- Needed: 6,000 a year, two per machine, for a padded foot support.
- It ties two foot straps to a steel bar under the foot and carries the foam pad.
- Datum: the bar's heel corner; distances run forward.
- Bar: 35 mm wide and 4 mm thick. Its top is flat from 18 mm to its end at 197 mm.
- Straps: tape 1.5 mm thick and 50 mm wide, lying across the bar, centred at 118 and 174 mm.
- Screws: countersunk M4 × 8 from below, at 105 and 161 mm, through bar and straps.
- Pad: flat underside, 35 mm wide, glued on. Nothing may stick up into it.
- Loads: the foot presses with up to 500 N, and the crank can pull it off with 157 N.

The strip pinches each strap against the bar, and a screw passes through strap and strip together, so the foot's pull ends in steel and the glued foam carries none of it.

It is a flat S235 blank, laser cut, 35 mm wide like the bar and the pad. It starts at 22 mm, clear of the heel bend, and ends flush with the bar at 197 mm.

The 3 mm thickness is set by the thread. The M4 screws engage 2.5 mm of it, about three and a half turns, which is enough for 157 N, and no nut is needed under the foot. Bar, tape and strip add up to 8.5 mm, so the 8 mm screw ends 0.5 mm below the pad. Over the straps, the foot's push goes straight through strip and tape into the bar. Toward the heel there is no strap, and without packing the strip hangs free for 71 mm, from 22 mm to the first strap's edge at 93 mm, 1.5 mm above the bar. There 500 N spread over that length gives 500 × 35.5 / 52.5 = 338 MPa at the strap's edge, where S235 yields at 235 MPa. So a 35 mm length of the same tape, 50 mm wide and 1.5 mm thick, is glued across the strip's underside from 22 to 72 mm, after the powder coat, and the heel's push goes into the bar too. That leaves a span of 21 mm between packing and strap, where even the whole 500 N at its middle gives only 500 × 21 / 4 / 52.5 = 50 MPa. Corners are rounded to 4 mm, and the threads are masked for the powder coat.

CAD program (FreeCAD, mm):

```python
"""Sole strip. Screwed to the bar through both foot straps, so that the foot is tied to steel. y = 0 at the heel."""

import FreeCAD as App
import Part
from FreeCAD import Vector

PLATE = 3
BAR_WIDTH = 35
BAR_SOLE = 197
SOLE_STRIP_FROM = 22  # strap tape, glued underneath from here to 72, packs the heel end
BAR_CORNER = 4
FOOT_STRAPS = (118, 174)
STRAP_SCREW = 13  # behind the middle of a foot strap
SOLE_SCREWS = [z - STRAP_SCREW for z in FOOT_STRAPS]

strip = Part.makeBox(BAR_WIDTH, BAR_SOLE - SOLE_STRIP_FROM, PLATE, Vector(-BAR_WIDTH / 2, SOLE_STRIP_FROM, 0))
corners = [e for e in strip.Edges if e.BoundBox.ZLength > PLATE / 2]
strip = strip.makeFillet(BAR_CORNER, corners)
for y in SOLE_SCREWS:
    strip = strip.cut(Part.makeCylinder(4 / 2, PLATE + 2, Vector(0, y, -1)))  # M4

result = strip
Part.show(result)
```
